Two caps stand side by side on the flat roof of a robotic mower's rear cover, and rain must stay out under their walls and under the seam between them. From a point on the roof at the middle of the mower's width, straight above the rear axle, and with y toward the rear, the pair covers x = -56 to 56 and y = -43 to 48 mm, with front corners of 9 mm. Their outer edge is a lip 1.2 mm wide that rests on the roof; inside it they leave a gap of 2 mm. Feet of 7 mm reach the roof at (45, -32), (11, -32), (-45, 37), (-11, -32), (-12, 13) and (-46, -33). Leads pass through 24 mm holes in the roof at (-28, -4) and (27, 2). The mower lives outdoors, and ten are built a year.

The seam between the caps bends across the middle of the area, so a ring round the outside would leave it open. One full sheet closes outer walls and seam together, with no joint in the foam.

It is closed-cell foam, 3 mm thick and squeezed to 2 mm under the caps. The lip and the feet rest on the roof and set that squeeze, so the screws can be drawn tight without crushing it.

The sheet is 109 x 88 mm, 0.3 mm inside the lip all round. Six 7 mm holes fit closely round the feet and place it during assembly. The two holes for leads are 26 mm, 1 mm wider all round than those in the roof, so no foam hangs into them. A laser cuts it from sheet without a die.

CAD program (CadQuery, mm):

```python
"""Rear box gasket. Lies under the walls of both white caps and the seam between them"""

import cadquery as cq

PLAY = 0.3
FOAM_T = 3
LIP_T = 1.2
REAR_BOX_HALF = 56
REAR_BOX_FRONT = -43
REAR_BOX_REAR = 48
REAR_BOX_R = 9
STOP_AT = (-28, -4)
STOP_TOP_SCREW = (-46, -33)
STOP_D = 22
REAR_BOX_SCREWS, STOP_LOW_SCREWS = [(45, -32), (11, -32), (-45, 37)], [(-11, -32), (-12, 13)]
REAR_BOX_HOLE = (27, 2)
CAP_FOOT = 7


def cap_seal(inset, thickness):
    """Where the gasket lies under both caps; the feet of their bosses pass through it"""
    return (
        cq.Workplane("XY")
        .center(0, (REAR_BOX_FRONT + REAR_BOX_REAR) / 2)
        .rect(2 * (REAR_BOX_HALF - inset), REAR_BOX_REAR - REAR_BOX_FRONT - 2 * inset)
        .extrude(thickness)
        .faces("<Y")
        .edges("|Z")
        .fillet(REAR_BOX_R - inset)
        .faces(">Z")
        .workplane(origin=(0, 0, 0))
        .pushPoints([*REAR_BOX_SCREWS, *STOP_LOW_SCREWS, STOP_TOP_SCREW])
        .hole(CAP_FOOT)
    )


result = (
    cap_seal(LIP_T + PLAY, FOAM_T)
    .faces(">Z")
    .workplane(origin=(0, 0, 0))
    .pushPoints([STOP_AT, REAR_BOX_HOLE])
    .hole(STOP_D + 4)
)
```
